- Job: one of two inner lengthwise members in the welded deck of a driverless delivery chassis.
- Datum: its front end. It fills the 1514 mm between two cross members, each 40 mm high.
- Cross tubes, 40 mm high, meet both sides at 235, 570, 944 and 1255.
- Posts stand under it at 570 and 944; 45° braces meet its underside at 360 and 1154.
- An equipment tray lies on top and is held by M6 screws at 65 and 355. The inside can't be reached after welding.
- Worst load: 7.5 kN upward at 1255, from a rear wheel on a kerb; the nearest support is the brace at 1154.
- Outdoors, wet, salted roads.
- 600 a year.

The rail must be as high as its neighbours, so that all top faces lie level, and easy to weld on four sides. A square tube, 40 x 40 x 3, does both. Between brace and load it bends with 7.5 kN x 101 mm = 758 N m; at a section modulus of about 4660 mm³ that is 163 MPa, 70% of the yield of S235.

It is sawn square to 1514 mm and butts against the cross members, so no end needs shaping.

The tray's screws need threads in a 3 mm wall that can't be reached from behind. Two 9 mm holes in the top wall, at 65 and 355, take blind rivet nuts M6. Until those are set, the holes also let the welding gases out, so no separate vent is drilled. But both lie on top, so water left from coating, or salt water that seeps past the screws, would stay inside and rust the bare steel. An 8 mm hole in the bottom wall therefore drains the rail. It lies at 120, where it drips onto the road. Between the posts it would drip onto the drive's electronics. Drilling in a jig before welding keeps both rails alike. Powder coating follows welding.

CAD program (build123d, mm):

```python
"""Spine rail. z runs along it from its front end, and y is up, so ASTERN points to its top wall here."""

import math
from typing import NamedTuple
from build123d import *

MID_Y = 522  # the frame's middle; all values named _Y count from the front axle, 235 behind the rail's front end
RIVET_NUT_D = 9
VENT = 4
TUBE = 40
FRAME_WALL = 3
TUBE_WALL = 2
END_Y = -255
RAIL_L = 2 * (MID_Y - END_Y) - TUBE
FRONT_TRAY_Y = (-170, 120)
DRAIN_D, DRAIN_AT = 8, 120  # in the bottom wall, so far from the front end, where it drips onto the road
PROFILE_BORE = 6.8
CUT = Mode.SUBTRACT
UP = (0, 0, 1)
AHEAD = (0, -1, 0)
ASTERN = (0, 1, 0)


def sin(degrees):
    return math.sin(math.radians(degrees))


def cos(degrees):
    return math.cos(math.radians(degrees))


def facing(point, way, x_dir=None):
    """The place at point whose z looks along way."""
    return Location(Plane(tuple(point), x_dir=x_dir, z_dir=tuple(way)))


def rod(d, start, end, place=Location()):
    """A cylinder along the z of place."""
    return place * Solid.make_cylinder(d / 2, end - start, Plane((0, 0, start)))


def outline(points):
    """A face through (x, y) or (x, y, corner radius)."""
    with BuildSketch(mode=Mode.PRIVATE) as sketch:
        ring = [p[:2] for p in points]
        clockwise = sum((b[0] - a[0]) * (b[1] + a[1]) for a, b in zip(ring, ring[1:] + ring[:1])) > 0
        Polygon(*(ring[::-1] if clockwise else ring), align=None)
        for x, y, radius in (p for p in points if len(p) > 2 and p[2]):
            fillet(sketch.vertices().sort_by_distance((x, y, 0))[0], radius)
    return sketch.sketch


def turned(profile):
    """A round piece about z from its half section, (radius, z) or (radius, z, corner radius)."""
    with BuildPart(mode=Mode.PRIVATE) as part:
        revolve(Plane.XZ * outline(profile), Axis.Z)
    return part.part


PITCH = {3: 0.5, 4: 0.7, 5: 0.8, 6: 1, 8: 1.25, 10: 1.5, 12: 1.75}


class Hole(NamedTuple):
    """Drilled against the z of its place. A tapped one has d and depth of its thread; through: no drill point follows."""
    place: Location
    d: float
    depth: float
    tapped: bool = False
    through: bool = True


def cut_holes(holes):
    for hole in holes:
        r, core = hole.d / 2, (hole.d - PITCH[hole.d]) / 2 if hole.tapped else hole.d / 2
        floor = hole.depth + (3 * PITCH[hole.d] if hole.tapped else 0)
        point = [(r, -hole.depth), (core, -hole.depth), (core, -floor)] if hole.tapped else [(r, -floor)]
        add(rod(hole.d, -hole.depth - 0.5, 1, hole.place) if hole.through else hole.place * turned([(0, 1), (r, 1), *point, (0, -floor - 0.6 * core)]), mode=CUT)


class Bar(NamedTuple):
    """A length of stock from z = 0 up; a mitre leans its end along x."""
    section: dict
    length: float
    holes: list = ()
    mitres: tuple = (0, 0)


def square_tube(size, wall):
    return {"type": "box", "w": size, "h": size, "wall": wall, "r": 2 * wall}


def stock_face(section):
    with BuildSketch(mode=Mode.PRIVATE) as face:
        if section["type"] == "box":
            RectangleRounded(section["w"], section["h"], section["r"])
            RectangleRounded(section["w"] - 2 * section["wall"], section["h"] - 2 * section["wall"], section["r"] - section["wall"], mode=CUT)
        elif section["type"] == "polygon":
            add(outline(section["outline"]))
            Circle(PROFILE_BORE / 2, mode=CUT)
        elif section["type"] == "hex":
            RegularPolygon(section["af"] / 2, 6, major_radius=False)
        else:
            Circle(section["d"] / 2)
            if section["type"] == "tube":
                Circle(section["d"] / 2 - section["wall"], mode=CUT)
    return face.sketch


def tube_hole(d, at, way=ASTERN, size=TUBE, both_walls=False):
    return Hole(facing(Vector(way) * size / 2 + Vector(0, 0, at), way), d, size if both_walls else 5)


def frame_tube(length, *holes, size=TUBE, mitres=(0, 0)):
    """Each has a vent for the weld gases, unless it has other holes."""
    return Bar(square_tube(size, FRAME_WALL if size == TUBE else TUBE_WALL), length, holes or [tube_hole(VENT, length / 2, AHEAD, size)], mitres)


RAIL_START = END_Y + TUBE / 2
SPINE_RAIL = frame_tube(RAIL_L, *(tube_hole(RIVET_NUT_D, y - RAIL_START) for y in FRONT_TRAY_Y), tube_hole(DRAIN_D, DRAIN_AT, AHEAD))
spec = SPINE_RAIL

with BuildPart() as part:
    extrude(Pos(0, 0, -40) * stock_face(spec.section), spec.length + 80, dir=UP)
    for z, mitre, keep in zip((0, spec.length), spec.mitres, (Keep.TOP, Keep.BOTTOM)):
        split(bisect_by=Plane((0, 0, z), z_dir=(-sin(mitre), 0, cos(mitre))), keep=keep)
    cut_holes(spec.holes)

result = part.part
```
